- Job: the length of a rehabilitation glove's back that covers the index finger's knuckle and carries the first air actuator.
- Datum: centre of the first anchor; x toward the little finger, y toward the fingertips.
- Hand panel: joins along a line from (-26.4, -7.0) to (9.3, -3.9).
- Middle finger's cloth: lies against this part at x = 9.3 and is joined to it up to y = 20.
- Thumb's cloth: lies against this part at x = -26.4 up to y = 22, and is joined to it up to y = 17.
- Next length of finger cloth, 21.6 wide: joins 40 mm ahead, on an axis splayed 3° toward the thumb.
- Two anchors, each 16 long, stand 40 mm apart on that axis. Each is clamped from below by two hooks of 2.6 x 1.1 mm, 4.45 mm either side of the axis, at 4.6 and 35.4 mm along it. The clamped gap is 1.6 mm.
- Motion: the knuckle lies midway, 8.5 mm under the outer face, and bends 43° in the fist.
- Worn on skin, with sweat.
- 30,000 a year.

The cloth has to stretch over the joint without fighting the actuator. At 43° its outer face grows by 8.5 x 0.75 = 6.4 mm over the 24 mm between the anchors, or 27%. That calls for sponge rubber with a four-way stretch facing. At 2 mm thick it is squeezed by 0.4 in the clamped gap, so the anchors grip it.

The piece is flat, so a steel-rule die cuts outline and holes together. Four edges follow the neighbouring cloth and butt against it, which avoids a double layer under the anchors.

The free edge between thumb and index finger is where a tear would start as the two spread. I round that inner corner to 12 mm and let the cloth widen by 2 mm toward it. The seam to the thumb's cloth stops 5 mm short of this edge and leaves a slit that would open first, so it must be sewn on to y = 22.

Four 3.2 mm holes pass the hooks, whose section measures 2.8 mm across its corners.

CAD program (build123d, mm):

```python
"""Index knuckle, drawn in the glove's axes: the brief's datum, the first anchor's centre, is at (-30.6, 88, 0), and z = 0 is the cloth's outer face."""

import math
from build123d import *

AIR_Z = 8  # height of the air line over the cloth
STRAIGHT = (24, 0, 10)
ANCHOR_L = 16
BACKING_W = 10
SNAP_T = 1.1
SNAP_IN = 3.4
SNAP_HOLE = 3.2
CLOTH = 2
FINGER_W = 21.6
SEAM_Y, SEAM_SLANT = 86, 5
SEAM = Pos(0, SEAM_Y, 0) * Rot(0, 0, SEAM_SLANT)  # where this part meets the hand panel
HAND_L = 82
WEB_X, WEB_Y, WEB_R, WEB_FLARE = -57, 110, 12, 2  # bottom of the notch between thumb and index finger, toward which that finger's cloth widens
INDEX = Pos(-30.6, 88, 0) * Rot(0, 0, 3)
MIDDLE = Pos(-10.5, 96, 0)
SLIM_DRAFT = 0.6
ABOUT_TURN = Rot(0, 0, 180)


def point(frame, x=0.0, y=0.0, z=0.0):
    return (frame * Pos(x, y, z)).position


def turned(*profile):
    """A body of revolution about z, from corners (diameter, z); a third number rounds that corner."""
    with BuildPart() as body:
        with BuildSketch(Plane.XZ) as section:
            Polygon(*[(d / 2, z) for d, z, *_ in profile], align=None)
            for d, z, radius in (corner for corner in profile if len(corner) == 3):
                fillet(section.vertices().sort_by_distance((d / 2, z, 0))[0], radius)
        revolve(axis=Axis.Z)
    return body.part


def grown(d, length, draft=SLIM_DRAFT):
    """A size at the far end of a drafted face."""
    return d + 2 * length * math.tan(math.radians(draft))


def post(d, tip, root, draft=SLIM_DRAFT):
    """A drafted boss or core pin along z, d across at its tip."""
    return turned((0, tip), (d, tip), (grown(d, abs(tip - root), draft), root), (0, root))


def span_radius(span):
    """Of the cloth's face under a curved span."""
    return span[0] / math.radians(span[1]) - AIR_Z


def along_span(span, s):
    """The frame on the cloth under the place s of a span's centre line; the cuffs beyond its ends run straight."""
    length, angle, _ = span
    if not angle or s <= 0:
        return Pos(0, s, 0)
    return Pos(0, 0, -span_radius(span)) * Rot(-angle * min(s, length) / length, 0, 0) * Pos(0, max(s - length, 0), span_radius(span))


def span_step(span, next_length=ANCHOR_L):
    """From the middle of one anchor to the middle of the next."""
    return Pos(0, ANCHOR_L / 2, 0) * along_span(span, span[0]) * Pos(0, next_length / 2, 0)


SPAN_START = Pos(0, ANCHOR_L / 2, 0)


def span_faces(span):
    """The two anchor faces that a span pushes on, from the middle of the first anchor; y points out of each."""
    return SPAN_START, span_step(span, 0) * ABOUT_TURN


def snap_places(faces):
    """A hook stands at each edge of the backing plate, behind each face; x points out of that edge."""
    return [face * Pos(0, -SNAP_IN, 0) * turn * Pos(BACKING_W / 2, 0, 0) for face in faces for turn in (Pos(), ABOUT_TURN)]


def snap_holes(span, frame=Pos()):
    return [frame * at * Pos(-SNAP_T / 2, 0, 0) * post(SNAP_HOLE, -CLOTH - 1, 1, 0) for at in snap_places(span_faces(span))]


def flat(frame, x, y):
    return tuple(point(frame, x, y))[:2]


def on_seam(x):
    return x, SEAM_Y + x * math.tan(math.radians(SEAM_SLANT))


def behind_seam():
    with BuildPart() as part:
        with Locations(SEAM):
            Box(3 * HAND_L, HAND_L, 2 * HAND_L, align=(Align.CENTER, Align.MAX, Align.CENTER))
    return part.part


def knuckle(digit, *corners, notch=False):
    """A flat length of the glove's back, from the hand panel to the middle of the second anchor."""
    with BuildPart() as part:
        with BuildSketch() as outline:
            Polygon(*corners, align=None)
            if notch:
                fillet(outline.vertices().sort_by_distance((*corners[-2], 0))[0], WEB_R)
        extrude(amount=CLOTH, dir=(0, 0, -1))
        add([behind_seam(), *snap_holes(STRAIGHT, digit)], mode=Mode.SUBTRACT)
    return part.part


HALF, PITCH = FINGER_W / 2, ANCHOR_L + STRAIGHT[0]
MIDDLE_LEFT = MIDDLE.position.X - HALF

result = knuckle(INDEX, on_seam(WEB_X), on_seam(MIDDLE_LEFT), (MIDDLE_LEFT, flat(INDEX, HALF, PITCH)[1]), flat(INDEX, -HALF, PITCH), (flat(INDEX, -HALF, PITCH)[0] - WEB_FLARE, WEB_Y), (WEB_X, WEB_Y), notch=True)
```
